At the undriven end of a linear slide, one part closes the trough, supports the ball screw and holds up the cover. Measured from the trough's middle line and underside: the trough is 135 mm wide and 58 mm high, with M5 threads at (±54, 7), M4 threads at (±61.5, 35) and 4 mm pins at (±42, 7), one round and one diamond, which allows for a small error in their spacing; the screw's end carries a 26 × 8 mm ball bearing at (0, 34) and may grow 0.5 mm in length; the cover's underside is flat at 76 mm over ±36 mm and falls to 68 mm at ±54 mm, with M4 screws at ±21.6 mm. A rubber buffer with an M4 stud at (38, 60) stops a 25 kg carriage coasting at 60 mm/s, and twelve of these parts are needed a year.

The screw is held lengthwise at its other end, so here the bearing must float. Its 26 mm seat is 10 mm deep for an 8 mm ring, which leaves 2 mm for 0.5 mm of growth.

- **Thickness:** 16 mm leaves 6 mm of metal behind the seat. The body screws are counterbored 8 mm deep and grip the other 8.
- **Outline:** as wide as the trough, then sloped like the cover, which lies straight on it. Two M4 threads in the top edge hold the cover.
- **Location:** two blind 4 mm holes fit the trough's pins, so the bearing stays in line with the rails when the block is taken off and put back.
- **Buffer:** M4 threads on both sides of the inner face.
- **Making:** milled from 6061. Seat and pin holes are cut from the same face in one clamping, because their distance sets the screw's alignment.

CAD program (CadQuery, mm):

```python
"""Medium idle block."""

import cadquery as cq

SIDES = (-1, 1)
PITCH = {3: 0.5, 4: 0.7, 5: 0.8, 6: 1, 8: 1.25, 10: 1.5, 12: 1.75}
TAP_DRILL = {3: 2.5, 4: 3.3, 5: 4.2, 6: 5, 8: 6.8, 10: 8.5, 12: 10.2}
CLEAR = {3: 3.4, 4: 4.5, 5: 5.5, 6: 6.6, 8: 9, 10: 11, 12: 13.5}
COUNTERBORE = {3: 6.5, 4: 8, 5: 10, 6: 11, 8: 15, 10: 18, 12: 20}
LEAD_IN = 0.5
DOWEL_D, DOWEL_LENGTH = 4, 12
DOWEL_ROOM = 2  # under a pin in a blind hole
END_GRIP = 8  # metal under the heads of the end blocks' screws

WIDTH = 135
WALL_TOP = 58
IDLE = 16
PORTS = ((54, 7, 5), (61.5, 35, 4))
DOWEL = (42, 7)
COVER = (54, 36, 68, 78, 2)
COVER_SCREW = 4
SCREW_Z = 34
BEARING_OUTSIDE, BEARING_WIDTH = 26, 8
BUFFER_STUD = 4
BUFFER_POINT = (38, 14 + 28 + 18)


def both_halves(half):
    """A symmetric outline from its right half."""
    return [*half, *[(-u, v) for u, v in reversed(half)]]


def pair(x, y):
    return [(side * x, y) for side in SIDES]


def holes(body, plane, points, d, depth):
    """Blind holes that run along the plane's normal."""
    return body.copyWorkplane(plane).pushPoints(points).circle(d / 2).cutBlind(depth)


def tapped(body, plane, points, m, depth):
    """Blind threads, drilled three pitches deeper."""
    body = holes(body, plane, points, TAP_DRILL[m], depth + 3 * PITCH[m])
    return holes(body, plane, points, m, depth)


half, flat, edge, top, skin = COVER
inner = cq.Workplane("XY")
outer = cq.Workplane("XY", origin=(0, 0, IDLE))
cover_seat = cq.Workplane("XZ", origin=(0, top - skin, IDLE / 2))

# Lies on the body's end with z = 0; x is across the module and y up.
outline = both_halves([(WIDTH / 2, 0), (WIDTH / 2, WALL_TOP), (half, edge), (flat, top - skin)])
part = cq.Workplane("XY").polyline(outline).close().extrude(IDLE)

for x, y, m in PORTS:
    part = (
        part.copyWorkplane(outer)
        .pushPoints(pair(x, y))
        .cboreHole(CLEAR[m], COUNTERBORE[m], IDLE - END_GRIP)
    )

part = holes(part, inner, pair(*DOWEL), DOWEL_D, DOWEL_LENGTH / 2 + DOWEL_ROOM)
part = tapped(part, cover_seat, pair(flat * 0.6, 0), COVER_SCREW, 2 * COVER_SCREW)
part = tapped(part, inner, pair(*BUFFER_POINT), BUFFER_STUD, 9)

# An H7 bore with its lead-in.
part = holes(part, inner, [(0, SCREW_Z)], BEARING_OUTSIDE, BEARING_WIDTH + 2)
part = part.edges(cq.selectors.NearestToPointSelector((0, SCREW_Z, 0))).chamfer(LEAD_IN)

result = part
```
